One shaft is to carry a brushed motor's rotor and drive a worm wheel, in a recliner drive made 200,000 times a year. Heights are from the wheel's axis, negative toward the motor.

- Wheel: acetal, 23 teeth, normal module 1.25, pressure angle 20 degrees, helix 20 degrees right-handed, axis 19 mm from yours and square to it. The ratio is 11.5 to 1.
- Front bearing: 10 x 22 x 6, from -31 to -25. It takes the thrust both ways.
- Rear bearing: 8 x 22 x 7, from -106 to -99. It floats in its housing.
- Lamination stack, -88.5 to -52.5, and commutator, -46.5 to -36: both have 10 mm bores and must not slip.

The front bearing is already in its shield when the rotor goes in, wheel end first. At a stall the wheel takes 3.9 N m, which puts 255 N of thrust on the shaft. The shaft turns at about 2,150 rpm without load and 1,290 rpm at the rated load, in grease.

The worm needs two starts for 11.5 to 1, and at 19 mm centres its root comes out at 4.4 mm. A separate worm would have no room for a bore, so the thread is cut in the shaft itself. It is turned from 42CrMo4, hardened at the worm, tumbled smooth for the acetal, and ground on its seats.

The worm's outside is 9.8 mm, so it passes through the front bearing's 10 mm bore. Two grooves, 9.6 mm in diameter and 1.1 mm wide, take circlips either side of that bearing and carry the thrust both ways.

Behind it the shaft is 10.04 mm thick, a press fit for stack and commutator. The rear seat is 8 mm.

The weakest place is the 4.3 mm neck behind the worm. At a stall it bends with about 2.0 N m, or 255 MPa, so both its corners have a 1.5 mm radius.

CAD program (FreeCAD, mm):

```python
"""Worm shaft."""

import math

import FreeCAD as App
import Part
from FreeCAD import Vector

MODULE = 1.25
HELIX_ANGLE = 20
WORM_STARTS = 2
WHEEL_TEETH = 23
WORM_LEAD = WORM_STARTS * math.pi * MODULE / math.cos(math.radians(HELIX_ANGLE))
WORM_PITCH = WORM_LEAD / WORM_STARTS
WORM_PHASE = (0.75 * WHEEL_TEETH % 1 - WORM_STARTS / 4) * WORM_PITCH  # a gap faces the wheel's nearest tooth
WORM_D, WORM_ROOT_D, WORM_FROM, WORM_GAP, WORM_FLANK = 9.8, 4.4, -5.5, 1.5, 21
FRONT_BEARING, REAR_BEARING, K5 = (10, 22, 6, 13.8), (8, 22, 7, 12.5), 0.006  # 6900 and 608
MOTOR_FACE = -28
CAN_L = 67
SHIELD_T = 2.5
SHIELD_HUB = 6
CAN_TOP = MOTOR_FACE - SHIELD_T
CAN_END = CAN_TOP - CAN_L
REAR_T = 1.5
SHAFT_D, SHAFT_TIP, RELIEF_Z, RELIEF_R = 10, 6.5, -10, 1.5
CARD_Z, FRONT_SEAT_Z = MOTOR_FACE - SHIELD_HUB, MOTOR_FACE - FRONT_BEARING[2] / 2
REAR_SHOULDER = CAN_END - REAR_T  # the rear bearing's inner ring sits against this shoulder
SHAFT_END = REAR_SHOULDER - REAR_BEARING[2] - 0.5
CLIP_GROOVE = (9.6, 1.1)
CLIP_GROOVE_ZS = (FRONT_SEAT_Z - CLIP_GROOVE[1], FRONT_SEAT_Z + FRONT_BEARING[2])


def tan(degrees):
    return math.tan(math.radians(degrees))


def helix_curve(r, z, lead, steps=48):
    """One right-handed turn through (r, 0, z)."""
    turn = [2 * math.pi * i / steps for i in range(steps + 1)]
    curve = Part.BSplineCurve()
    curve.interpolate([Vector(r * math.cos(a), r * math.sin(a), z + lead * a / (2 * math.pi)) for a in turn])
    return curve


def ruled_face(a, b):
    """The face of straight lines between two helices of the same turn."""
    surface = Part.BSplineSurface()
    surface.buildFromPolesMultsKnots([a.getPoles(), b.getPoles()], [2, 2], a.getMultiplicities(),
                                     [0.0, 1.0], a.getKnots(), False, False, 1, a.Degree)
    return surface.toShape()


def groove_turn(floor_r, mouth_r, floor_w, flank, lead):
    """One turn of a right-handed trapezoidal groove, starting on +x at z = 0."""
    mouth = floor_w / 2 + abs(mouth_r - floor_r) * tan(flank)
    points = [(floor_r, -floor_w / 2), (mouth_r, -mouth), (mouth_r, mouth), (floor_r, floor_w / 2)]
    curves = [helix_curve(r, z, lead) for r, z in points]
    start = Part.Face(Part.makePolygon([Vector(r, 0, z) for r, z in points + points[:1]]))
    faces = [ruled_face(curves[i - 1], curves[i]) for i in range(4)]
    shell = Part.makeShell(faces + [start, start.translated(Vector(0, 0, lead))])
    shell.sewShape()
    return Part.makeSolid(shell)


def shaft_profile():
    """The worm shaft's turned outline, closed along its axis; z = 0 is where the worm meets the wheel."""
    rear, body, front, worm, neck = (REAR_BEARING[0] + K5) / 2, SHAFT_D / 2 + 0.02, (FRONT_BEARING[0] + K5) / 2, WORM_D / 2, WORM_ROOT_D / 2 - 0.03

    def point(r, z):
        return Vector(0, r, z)

    # from the worm's rear face over the tip, back along the axis and up to the relief
    points = [(neck + RELIEF_R, WORM_FROM), (worm, WORM_FROM), (worm, SHAFT_TIP - 1.2), (neck, SHAFT_TIP), (0, SHAFT_TIP),
              (0, SHAFT_END), (rear - 0.5, SHAFT_END), (rear, SHAFT_END + 0.5), (rear, REAR_SHOULDER), (body - 0.3, REAR_SHOULDER),
              (body, REAR_SHOULDER + 0.8), (body, CARD_Z), (front, CARD_Z + 0.5)]
    for z in CLIP_GROOVE_ZS:
        points += [(front, z), (CLIP_GROOVE[0] / 2, z), (CLIP_GROOVE[0] / 2, z + CLIP_GROOVE[1]), (front, z + CLIP_GROOVE[1])]
    points += [(front, RELIEF_Z - 0.6), (front - 0.4, RELIEF_Z), (neck + RELIEF_R, RELIEF_Z)]

    # the neck, with a fillet at each end
    bend = RELIEF_R * (1 - math.sqrt(0.5))
    neck_start, neck_end = point(neck, RELIEF_Z + RELIEF_R), point(neck, WORM_FROM - RELIEF_R)
    relief = [
        Part.Arc(point(neck + RELIEF_R, RELIEF_Z), point(neck + bend, RELIEF_Z + bend), neck_start).toShape(),
        Part.LineSegment(neck_start, neck_end).toShape(),
        Part.Arc(neck_end, point(neck + bend, WORM_FROM - bend), point(neck + RELIEF_R, WORM_FROM)).toShape(),
    ]
    return Part.Wire(Part.makePolygon([point(r, z) for r, z in points]).Edges + relief)


groove = groove_turn(WORM_ROOT_D / 2, WORM_D / 2 + 0.2, WORM_GAP, WORM_FLANK, WORM_LEAD)
worm_space = Part.makeBox(20, 20, 40, Vector(-10, -10, (RELIEF_Z + WORM_FROM) / 2))
thread = [groove.translated(Vector(0, 0, WORM_PHASE + k * WORM_PITCH)).common(worm_space) for k in range(-4, 3)]

shaft = Part.Face(shaft_profile()).revolve(Vector(0, 0, 0), Vector(0, 0, 1), 360)
shaft = shaft.cut(thread)

result = shaft
Part.show(result)
```
